- Pivot of a sealing lever, and also the means of shifting that lever sideways by ±0.5 mm, in steps near 0.1 mm, to place the seam.
- Distances run outward from the bracket's inner face. Cheek 0 to 10: thread M8 × 0.75. Cheeks 36.5 to 42.5 and 56 to 64.5: 10 mm reamed bores, through which the pin enters. The gap between those two is open above.
- An M3 screw in the middle cheek, at 39.5, can press on the pin from the side.
- Lever: bronze bush, 8 mm bore, from 21 to 33. A spring pushes it outward with 9 to 13 N, and the pin must hold it at 33.
- Load: cylinder less spring 36 N, blade 20 N, so 16 N on the pivot. The cylinder pulls at 27.5 and the blade presses at −12.5, 40 mm further inward, so the pivot also takes a twist of 20 × 40 = 800 N mm.
- The lever swings 2.5°, 3,000 × 8 × 250 = 6 million times a year.
- 120 machines a year, one in each.

Pivot and adjusting screw are one piece here. The pin screws into the inner cheek, and the sprung lever follows its shoulder. A turn moves the seam 0.75 mm, so one flat of a hexagon moves it 0.125 mm.

The journal is 7.97 mm in diameter and steps up to 9.97 mm at 33 mm, which forms the shoulder. The larger end runs in the middle cheek's bore, so the pin is held on both sides of the lever. The bush sees 16 / (8 × 12) = 0.17 MPa from the direct load. The twist adds 6 × 800 / (8 × 12²) = 4.2 MPa at its ends, so 4.3 MPa in all. Oiled bronze bears 10 MPa and more at so slow a swing, so this suits millions of small swings.

The hexagon is 8 mm across flats and 9.2 mm across corners, so it passes the 10 mm bores. It stands in the open gap, from 43.5 to 48 mm. The thread runs on to 12 mm, 2 mm past its cheek, and stays fully engaged over the whole range.

It is turned from 303 bar. Both diameters are cut in one chucking, so the lever does not wander as the pin is turned.

CAD program (FreeCAD, mm):

```python
"""Rear head pin. It is the rear seam's adjusting screw: the lever is sprung against its shoulder, and the pin screw locks it."""

from math import cos, pi, sin

import FreeCAD as App
import Part
from FreeCAD import Vector

PIVOT_D = 8
STEM_D = 10
CHEEKS = ((0, 10), (36.5, 42.5), (56, 64.5))
LEVER_Y = (20, 33)
PIN_START = (-9, -5)
PIN_END = 48
PIN_FLATS = 8
PIN_FLATS_Y = (CHEEKS[1][1] + 1, PIN_END)


def turned(*outline):
    """A body of revolution about z, through corners (diameter, z)."""
    points = [Vector(0, d / 2, z) for d, z in outline]
    face = Part.Face(Part.makePolygon(points + points[:1]))
    return face.revolve(Vector(0, 0, 0), Vector(0, 0, 1), 360)


def stepped(start, *steps, edge=0.5):
    """A shaft along z from start, in steps (diameter, end), chamfered at both ends."""
    corners, z = [], start
    for d, end in steps:
        corners, z = corners + [(d, z), (d, end)], end
    first, last = steps[0][0], steps[-1][0]
    return turned((0, start), (first - 2 * edge, start), (first, start + edge), *corners[1:-1], (last, z - edge), (last - 2 * edge, z), (0, z))


def head_pin(k):
    return stepped(PIN_START[k], (PIVOT_D - 0.03, LEVER_Y[1]), (STEM_D - 0.03, PIN_END))


blank = head_pin(0)

# Hexagon with PIN_FLATS across its flats and a corner on +x
flats_height = PIN_FLATS_Y[1] - PIN_FLATS_Y[0]
corner_r = PIN_FLATS / 2 / cos(pi / 6)
points = [Vector(corner_r * cos(k * pi / 3), corner_r * sin(k * pi / 3), PIN_FLATS_Y[0]) for k in range(6)]
hexagon = Part.Face(Part.makePolygon(points + points[:1])).extrude(Vector(0, 0, flats_height))
waste = Part.makeCylinder(STEM_D, flats_height, Vector(0, 0, PIN_FLATS_Y[0])).cut(hexagon)

result = blank.cut(waste).removeSplitter()
Part.show(result)
```
